We need 240 gripper fingers a year, to press on sweet peppers through a bought silicone cap. Measured from the pivot axis of the lever that carries it, the finger lies on a flat seat 14 mm wide that ends at 31 mm and has M2.5 threads at 18 and 26 mm; the cap is centred at 69 mm and is glued over the finger's end from 62 to 70 mm, with a pocket 6.1 mm thick that narrows from 11.2 to 10.1 mm. The fruit pushes the tip with up to 19 N square to the seat and away from it, and the finger has to slip between leaves and stems in humid air.

A flat blade is enough, since the seat, the screws and the cap all lie along one line. It is laser-cut from 6 mm aluminium 6061, the thickness that the cap's pocket takes, so no face needs milling. The two screw holes follow, and then tumbling rounds the edges for the fruit's sake before it is painted.

Over the seat the blade is 14 mm wide. From 40 mm out it tapers to 10 mm at the end, which slips between stems and follows the narrowing pocket, with 0.1 mm to spare for paint and glue. The glue holds the cap, for the taper alone would let it slide off.

The fruit pushes the blade off its seat, so it bends most at the outer screw, with 19 x (69 - 26) = 817 N mm. Over (14 - 2.9) x 6² / 6 = 67 mm³ that is 12 MPa, so a knock against a wire or a post has plenty in reserve. Two screws 8 mm apart keep the finger from turning on its seat.

CAD program (OpenSCAD, mm):

```openscad
// Finger.

$fn = 96;

FINGER_T = 6;
FINGER_W = 14;
FINGER_SCREWS = [18, 26];
TIP_Z = 69;
CLEAR = 2.9;  // M2.5 clearance
eps = 0.01;

half = FINGER_W / 2;
root = 12;
root_r = 3;
shoulder = 40;  // the sides taper from here to the tip
tip_half = 5;
tip_r = 2;

module outline() {
    top = TIP_Z + 1;
    lean = atan((half - tip_half) / (top - shoulder));
    tip_x = tip_half - tip_r / tan((90 + lean) / 2);

    hull() {
        for (side = [-1, 1]) {
            translate([side * (half - root_r), root + root_r]) circle(root_r);
            translate([side * tip_x, top - tip_r]) circle(tip_r);
        }
        translate([-half, root + root_r])
            square([FINGER_W, shoulder - root - root_r]);
    }
}

module finger_holes() {
    for (v = FINGER_SCREWS)
        translate([0, v, -eps])
            cylinder(d = CLEAR, h = FINGER_T + 2 * eps);
}

difference() {
    linear_extrude(FINGER_T) outline();
    finger_holes();
}
```
